One side of a robot's elbow turns on this piece. It is fixed to the arm's side plate and reaches inwards into the elbow's bearing.

Measure inwards from the plate's outer seat. The plate has a 60 mm bore, 10 mm long, and four M4 threads on a 71 mm circle round it. The bearing is 60 × 78 × 10 mm, sealed, and sits from 13 to 23 mm. Its outer ring is pressed into the elbow, so the inner ring has to slide onto your part at assembly. The elbow swings through 180° and pushes with up to 270 N. A 14 mm bundle of leads turns into the pivot from outside and runs through its middle, and must not chafe. The place is dry. Quantity: 200 a year.

Plate bore and bearing bore are both 60 mm, so one straight journal serves both. It is 23 mm long and ends level with the bearing. A flange of 80 × 5 mm outside the plate takes the four M4 screws.

The bore is 50 mm, which gives the 14 mm bundle room to move as the elbow swings. The 5 mm wall is ample: 270 N at the bearing's middle, 8 mm from the plate, bends a section of 11,000 mm³ and gives 0.2 MPa. Aluminium 6061-T6 is therefore enough, turned from tube so that less metal is cut away.

Soft aluminium would mark where the bearing ring slides on, so the piece is hard anodised. The coat adds 0.025 mm to the diameter. The journal is turned to 59.95 mm and finishes at about 59.975, a close sliding fit. The bore's edges are chamfered by 1 mm to spare the leads.

CAD program (CadQuery, mm):

```python
"""J3 stub, on which one side of the elbow turns. z = 0 is the plate's outer seat; inwards is -Z."""

import cadquery as cq

WALL = 5  # between the bore and the journal
ANODISE = 0.025  # what hard anodising adds to a diameter
COATED_FIT = 2 * ANODISE
CLEAR = {3: 3.4, 4: 4.5, 5: 5.5, 6: 6.6, 10: 11}  # ISO 273
J3_BEARING_BORE = 60
J3_BEARING_WIDTH = 10

STUB_SEAT = 72
STUB_FLANGE_T = 5
J3_STUB_FLANGE = (80, 71, 4)

DRUM_HALF = 60
STUB_BORE = J3_BEARING_BORE - 2 * WALL
STUB_JOURNAL = J3_BEARING_BORE - COATED_FIT
STUB_LENGTH = STUB_SEAT - DRUM_HALF + J3_BEARING_WIDTH + 1

flange_od, screw_pcd, screw_count = J3_STUB_FLANGE

piece = (
    cq.Workplane("XY")
    .circle(flange_od / 2)
    .extrude(STUB_FLANGE_T)
    .union(cq.Workplane("XY").circle(STUB_JOURNAL / 2).extrude(-STUB_LENGTH))
    .faces(">Z")
    .workplane()
    .hole(STUB_BORE)
)
piece = piece.faces("<Z or >Z").edges().chamfer(1)

# screw holes
piece = (
    piece.faces(">Z")
    .workplane(origin=(0, 0, 0))
    .polarArray(screw_pcd / 2, 180 / screw_count, 360, screw_count)
    .hole(CLEAR[4])
)

result = piece
```
